A mecanum wheel's hub comes in two halves; yours is the outside one of the right-hand wheel. Datum: wheel centre, z outward, mm.

Nine steel pins, 2 x 29.6, have their middles on radius 24 every 40°, at 45° to the axle, outer ends leaning anticlockwise seen from outside. You hold those ends. Each pin carries a roller 25 long, 12 across in the middle and 9.2 at the ends, running on a 30 radius. All nine must stand by themselves while the other half goes on.

The halves meet at z -4. Five 2 x 8 tapping screws on radius 12.3 enter you by 6.4. The other half has three keys, 3 wide and 1.5 high, on radius 15.8 at 36°, 180° and 324°. A cap 28.4 across drops in from outside, its rim between z 9.6 and 12.6. A central M2.5 screw clamps your floor, z 3 to 5. Wheel load 4.8 N; 8,000 a year.

The lobed flange and nine slanted seats can only be moulded at this price; ABS takes tapping screws and holds its size.

Each pin seat opens toward the other half, so pins go in by a straight push. The seats are 1.94 wide for a 2 mm pin: the pinch keeps the rollers at their angle during assembly. A funnel in front, 1 mm wider on one side and 0.6 on the other, catches the tips.

The lobes reach 28.9, leaving 1.1 before they would touch the floor, and each gives its roller a thrust face with 0.25 play. The drum between the flange and the joint is about 16.8 in radius, 1.2 inside the rollers' closest point. A groove cores out the flange round it, to keep thick plastic from sinking.

Screw bosses run 7 mm from floor to joint, with pilot holes 1.66 narrowing to 1.5. The three notches are 3.2 wide, 0.1 a side over the keys, and their uneven spacing allows only one way round. The cap's recess is 28.6 across.

The part in build123d (millimetres):

```python
"""Outer hub right."""

import math
from functools import cache
from build123d import *

CUT = Mode.SUBTRACT
DRAFT = 1
ROLLERS, ROLLER_PITCH_R, ROLLER_SLANT, ROLLER_END_R = 9, 24, 45, 4.6
ROLLER_L = 25
ROLLER_PLAY = 0.25
PIN_D = 2
PIN_L = 29.6
PIN_PLAY = 0.08
PIN_END_PLAY = 0.2
PIN_PINCH, FUNNEL_Z, FUNNEL_IN, FUNNEL_OUT = 0.06, 8.7, 1, 0.6
HUB_FACE, HUB_PARTING, HUB_JOINT, DRUM_R = 14.7, 9, 4, 17
LOBE_SHAPE = [(10, 0), (13, 0.2), (15.5, 0.68), (18.5, 0.95), (22, 1), (26, 0.86), (31, 0.56), (37, 0.28), (44, 0.07)]  # angle, fullness
LOBE_FACE = [(HUB_PARTING, 23.6, 28.9, 0), (10.5, 23.3, 28.6, 0), (12, 22.4, 27.7, 0.3), (13.2, 21.2, 26.4, 1), (14.1, 19.8, 24.4, 2), (HUB_FACE, 18.6, 20.8, 3)]  # z, valley, tip, twist
LOBE_BACK = [LOBE_FACE[0], (7.5, 23.3, 28.5, 0), (6, 22.6, 27.4, 0)]
CAP_R = 14.3
CAP_SEAT = 9.6
CAP_TOP = 12.6
OUTER_FLOOR = 5
INNER_FLOOR = 10.5
HUB_WALL = 2
HUB_SCREWS, HUB_SCREW_R, HUB_SCREW_SEAT, HUB_KEYS = 5, 12.3, 5.6, (36, 180, 324)
COUPLING_AF = 7.6


def roller_plane(along=0, hand=1):
    """Square to the first roller's axis, so far from its middle. hand: 1 for a right-hand wheel."""
    way = Vector(0, hand * math.sin(math.radians(ROLLER_SLANT)), math.cos(math.radians(ROLLER_SLANT)))
    return Plane(Vector(ROLLER_PITCH_R, 0, 0) + way * along, x_dir=(1, 0, 0), z_dir=way)


def turned(profile):
    """A body of revolution about z, from its corners: (r, z), or (r, z, fillet radius)."""
    with BuildPart() as body:
        with BuildSketch(Plane.XZ) as section:
            with BuildLine():
                Polyline([corner[:2] for corner in profile], close=True)
            make_face()
            for r, z, radius in (corner for corner in profile if len(corner) == 3):
                fillet(section.vertices().sort_by_distance((r, z))[0], radius)
        revolve(axis=Axis.Z)
    return body.part


@cache
def lobed(side):
    """The flange with its nine lobes: its face (1) or its back (-1), from its widest outline."""
    outlines = []
    for z, valley, tip, twist in LOBE_FACE if side > 0 else LOBE_BACK:
        points = [Vector(valley + (tip - valley) * full, 0, z).rotate(Axis.Z, 360 / ROLLERS * k + angle + twist) for k in range(ROLLERS) for angle, full in LOBE_SHAPE]
        outlines.append(Wire(Edge.make_spline(points, periodic=True, parameters=list(range(len(points) + 1)))))
    return Solid.make_loft(outlines)


@cache
def roller_pocket():
    """The room for one roller's end under the flange. It ends on the lobe's thrust face."""
    with BuildPart() as pocket:
        for along, r in ((ROLLER_L / 2 + ROLLER_PLAY, ROLLER_END_R + 0.55), (0, ROLLER_END_R + 2.5)):
            with BuildSketch(roller_plane(along)):
                with BuildLine():
                    inner = Vector(-r, 0).rotate(Axis.Z, 25)
                    Polyline(inner, (-10, inner.Y + 1), (-10, 8), (9, 8), (8, -r), (0, -r))
                    RadiusArc((0, -r), inner, r)
                make_face()
        loft(ruled=True)
        Cylinder(DRUM_R + 1.5, 4 * HUB_FACE, mode=CUT)
    return pocket.part


@cache
def pin_slot(outer):
    """The seat of one pin's end, with a funnel toward the other half of the hub. The outer half's seats pinch the pins,
    so that the nine rollers stand at their angle while the inner half goes on"""
    r, end = PIN_D / 2 + PIN_PLAY, PIN_L / 2 + PIN_END_PLAY
    half = (PIN_D - PIN_PINCH) / 2 if outer else r
    walls = [[(way * (half - 0.03), 12), (way * (half + 0.01), FUNNEL_Z), (way * (half + flare), FUNNEL_Z - 1.3), (way * (half + flare + 0.1), 4)] for way, flare in ((-1, FUNNEL_IN), (1, FUNNEL_OUT))]
    roof, crest, tip = (roller_plane(along).from_local_coords((0, y)) for along, y in ((ROLLER_L / 2 - 1, -r), (end, -r), (end, r)))
    with BuildPart() as slot:
        with BuildSketch(Plane.YZ.offset(ROLLER_PITCH_R)):
            Polygon((roof.Y, 5), (tip.Y + 0.1, 5), (tip.Y, tip.Z), (crest.Y, crest.Z), (roof.Y, roof.Z), align=None)
        extrude(amount=2 * PIN_D, both=True)
        with BuildSketch(Plane.XZ):
            with Locations((ROLLER_PITCH_R, 0)):
                Polygon(*walls[0], *walls[1][::-1], align=None)
        extrude(amount=HUB_FACE, both=True, mode=Mode.INTERSECT)
    return slot.part


def flange_groove():
    """Cores the flange out round the drum"""
    return turned([(DRUM_R - 0.1, 5), (DRUM_R + 4.2, 5), (DRUM_R + 3, 12), (DRUM_R + 0.05, 12)])


@cache
def flange():
    with BuildPart() as ring:
        add(lobed(1))
        add(lobed(-1))
        Cylinder(DRUM_R - 0.5, 4 * HUB_FACE, mode=CUT)
        add(turned([(0, HUB_FACE - 0.8), (DRUM_R - 0.6, HUB_FACE - 0.8), (DRUM_R + 1, HUB_FACE), (DRUM_R + 1, HUB_FACE + 1), (0, HUB_FACE + 1)]), mode=CUT)
        add(flange_groove(), mode=CUT)
        with PolarLocations(0, ROLLERS):
            add(roller_pocket(), mode=CUT)
    return ring.part


@cache
def seated_flange(outer):
    with BuildPart() as ring:
        add(flange())
        with PolarLocations(0, ROLLERS):
            add(pin_slot(outer), mode=CUT)
    return ring.part


def hub_centre(outer):
    """The drum and floor inside the flange; they are alike for both hands."""
    rim = [(DRUM_R + 0.05, 12), (DRUM_R + 0.05, HUB_FACE - 0.475), (CAP_R + 0.6, HUB_FACE - 1.55)]
    with BuildPart() as drum:
        if outer:
            floor = OUTER_FLOOR - HUB_WALL
            add(turned([*rim, (CAP_R, CAP_TOP), (CAP_R, CAP_SEAT), (CAP_R - 0.7, CAP_SEAT), (CAP_R - 0.9, OUTER_FLOOR, 0.8), (1.45, OUTER_FLOOR), (1.45, floor),
                        (DRUM_R - 2.3, floor, 0.8), (DRUM_R - 2.15, -HUB_JOINT), (DRUM_R - 0.29, -HUB_JOINT)]))
            with BuildSketch(Plane.XY.offset(floor)):  # screw bosses
                with PolarLocations(HUB_SCREW_R + 0.8, HUB_SCREWS):
                    SlotOverall(6, 4.4)
            extrude(amount=-floor - HUB_JOINT, taper=DRAFT)
            with BuildSketch(Plane.XY.offset(-HUB_JOINT)):
                with PolarLocations(HUB_SCREW_R, HUB_SCREWS):
                    Circle(0.83)
            extrude(amount=floor + HUB_JOINT, taper=0.6, mode=CUT)
            with BuildSketch(Plane.XY.offset(-HUB_JOINT)):  # notches that centre and clock the halves
                with Locations([Rot(0, 0, angle) * Pos(DRUM_R - 1.2, 0) for angle in HUB_KEYS]):
                    Rectangle(4, 3.2)
            extrude(amount=1.7, taper=8, mode=CUT)
        else:
            floor = INNER_FLOOR - HUB_WALL
            add(turned([*rim, (CAP_R + 0.5, INNER_FLOOR, 0.6), (0, INNER_FLOOR), (0, 0), (5.6, 0), (5.75, floor, 0.8), (DRUM_R - 2.25, floor, 0.8), (DRUM_R - 2.15, HUB_JOINT), (DRUM_R - 0.12, HUB_JOINT)]))
            with BuildSketch(Plane.XY.offset(floor)):  # screw wells
                with PolarLocations(HUB_SCREW_R, HUB_SCREWS):
                    Circle(3.5)
            extrude(amount=HUB_JOINT - floor, taper=DRAFT)
            with PolarLocations(HUB_SCREW_R, HUB_SCREWS):
                add(turned([(0, 0), (1.1, 0), (1.1, HUB_SCREW_SEAT), (2.1, HUB_SCREW_SEAT), (2.2, INNER_FLOOR), (0, INNER_FLOOR)]), mode=CUT)
            with BuildSketch(Plane.XY.offset(INNER_FLOOR)):  # hexagon socket for the coupling
                RegularPolygon(COUPLING_AF / 2 + 0.1, 6, major_radius=False)
            extrude(amount=-INNER_FLOOR, taper=0.6, mode=CUT)
            with BuildSketch(Plane.XY.offset(HUB_JOINT)):
                with Locations([Rot(0, 0, angle) * Pos(DRUM_R - 1.2, 0) for angle in HUB_KEYS]):
                    Rectangle(1.6, 3)
            extrude(amount=-1.5, taper=8)
    return drum.part


@cache
def hub_half(outer, hand):
    with BuildPart() as hub:
        add(seated_flange(outer) if hand > 0 else seated_flange(outer).mirror(Plane.XZ))
        add(hub_centre(outer))
    return hub.part


result = hub_half(True, 1)
```
